Two leads, 8 and 5 mm thick, must cross from a machine to a conveyor stand beside it, close to the floor and protected from feet and mops. The piece that carries them also ties the two ends of the stand together.

Measure from its open end, which faces the machine. It rests on two cross ties, each 60 mm wide, centred at 241 and 961 mm. A 2 mm cap closes the far end and must finish flush with the outer side of the second tie. Both leads leave upwards at 471 mm, below the motor.

Someone will step on it: allow 800 N anywhere between the ties. The leads must not chafe. Twenty a year.

A closed tube protects the leads and ties the stand in one piece. I use 304 box tube, 50 mm high, 40 mm wide, with a 2 mm wall. Its inside is 46 × 36 mm, ample for both leads with their plugs off.

It is sawn to 989 mm. With the 2 mm cap that ends at 991 mm, the outer side of the second tie.

One 25 mm hole in the top wall, at 471 mm, lets the leads out through a rubber grommet with room for both. At the open end they would lie on the bare sawn edge of the wall and chafe. So that edge is deburred and covered all round with 170 mm of soft rubber edge trim for 2 mm sheet, glued on before the leads are drawn in. The trim's inner lip is notched at the four corners, so that it closes there without a bulge. With a lip 3 mm thick, the leads still have an opening of 40 × 30 mm. A foot right beside the hole is the worst case: 800 × 230 × 490 / 720 gives 125 N·m, and the weakened section sees about 40 MPa.

The model, in OpenSCAD:

```openscad
// Infeed duct. z = 0 is the open end, which faces the machine, and x points up.

$fn = 96;
eps = 0.01;

TUBE = 50;
TUBE_R = 4;
LEG_TUBE = [60, 40, 3];
DUCT_TUBE = [TUBE, 40, 2];
BELT_PITCH = 1106;
BELT_A_X = -587;
DRIVE_X = -18;
LEG_SPAN = 720;
DUCT_END = 1110;
DUCT_CAP_T = 2;

DUCT_GROMMET = [25, 19];  // the grommet's hole and bore
DUCT_HOLE_AT = 130;  // the leads leave this far from the conveyor's drive drum, toward the open end

middle = BELT_A_X - BELT_PITCH;
drum = abs(middle + DRIVE_X) - DUCT_END;
duct_length = abs(middle + DRIVE_X - LEG_SPAN / 2) + LEG_TUBE[0] / 2 - DUCT_CAP_T - DUCT_END;

module rounded_rectangle(w, h, r) {
    offset(r = r)
        square([w - 2 * r, h - 2 * r], center = true);
}

module tube_section(w, h, wall) {
    difference() {
        rounded_rectangle(w, h, TUBE_R);
        rounded_rectangle(w - 2 * wall, h - 2 * wall, TUBE_R - wall);
    }
}

// The open end is deburred after sawing, and rubber edge trim is glued on all round
difference() {
    linear_extrude(height = duct_length)
        tube_section(DUCT_TUBE[0], DUCT_TUBE[1], DUCT_TUBE[2]);

    translate([DUCT_TUBE[0] / 2 - DUCT_TUBE[2] - 1, 0, drum - DUCT_HOLE_AT])
        rotate([0, 90, 0])
            cylinder(d = DUCT_GROMMET[0], h = DUCT_TUBE[2] + 1 + eps);
}
```
